This piece closes the blind end of a grapple's cylinder and joins it to its eye. Distances run from the eye's flat, where the piece begins. The eye is 50 mm round and 40 mm wide, which leaves the flat 24 mm high.

The barrel, 65 mm outside and 55 inside, begins at 30 mm. At full retraction the piston must come to rest at 38 mm, on this piece, with up to 42 kN; its end face is 49 mm across. Beyond that face a nut 35 mm across its corners and the rod's tail reach back 11 mm. An oil hole in the barrel spans 41 to 47 mm and must stay open.

Two lugs, 42 mm apart, straddle the eye. With the jaws shut their edges slant across the cylinder: 7 mm from the flat at its centre line, 23 mm at 25 mm below it.

Oil works at 220 bar, where the cylinder pushes with 52 kN and pulls with 37, and peaks at 250 bar, where it pushes with 59 kN and pulls with 42. Quantity: 300 a year.

The slanting lugs shape the outside. A 38 mm neck passes between them for 14 mm, and only then does a cone open to the barrel's 65 mm, so it clears their edges by more than 2 mm. At 42 kN of pull the neck sees 37 MPa.

Both ends are welded, so it is S355, turned from bar in two chuckings. A 3 mm bevel meets the barrel's for a V seam. The neck's end has a 5 mm bevel, welded flush: the eye stands out only 1 mm to each side, so no fillet fits there, and with a mere 1 mm chamfer nearly half the seam would be 1 mm deep. The seam's 518 mm² carry 42 kN at 81 MPa.

Inside the barrel an 8 mm spigot, 54.9 mm across, centres the joint and serves as the piston's stop. It ends at 38 mm, 3 mm before the oil hole. The piston lands on a ring from 38 to 49 mm diameter: 42,000 / 752 mm² = 56 MPa, low enough to take at every opening.

A recess 38 mm wide and 15 mm deep swallows the nut, with 4 mm left behind the rod's tail.

CAD program (FreeCAD, mm):

```python
"""Cap."""

import FreeCAD as App
import Part
from FreeCAD import Vector

LEAD_IN = 1
BORE = 55
BARREL_D = 65
CAP_NECK, CAP_NECK_L, CAP_CONE_END, CAP_L, CAP_SPIGOT, NUT_ROOM, NUT_ROOM_DEPTH = 38, 14, 26, 30, 8, 38, 15  # the long neck lets the lugs swing past the cone
WELD_BEVEL = 3
NECK_BEVEL = 5  # welded flush to the eye, as the lugs leave no room for a fillet
SLIP = 0.1


def half_section(outside, inside=()):
    """The face that a turned piece is revolved from; both lists hold (diameter, z) with z rising."""
    inside = inside or [(0, outside[0][1]), (0, outside[-1][1])]
    points = [Vector(d / 2, 0, z) for d, z in [*outside, *reversed(inside)]]
    return Part.Face(Part.makePolygon(points + points[:1]))


CAP_OUTSIDE = [(CAP_NECK - 2 * NECK_BEVEL, 0), (CAP_NECK, NECK_BEVEL), (CAP_NECK, CAP_NECK_L), (BARREL_D, CAP_CONE_END), (BARREL_D, CAP_L - WELD_BEVEL), (BARREL_D - 2 * WELD_BEVEL, CAP_L),
               (BORE - SLIP, CAP_L), (BORE - SLIP, CAP_L + CAP_SPIGOT - LEAD_IN), (BORE - SLIP - 2 * LEAD_IN, CAP_L + CAP_SPIGOT)]
NUT_ROOM_FLOOR = CAP_L + CAP_SPIGOT - NUT_ROOM_DEPTH

part = half_section(CAP_OUTSIDE).revolve(Vector(0, 0, 0), Vector(0, 0, 1), 360)
part = part.cut(Part.makeCylinder(NUT_ROOM / 2, NUT_ROOM_DEPTH, Vector(0, 0, NUT_ROOM_FLOOR)))

result = part
Part.show(result)
```
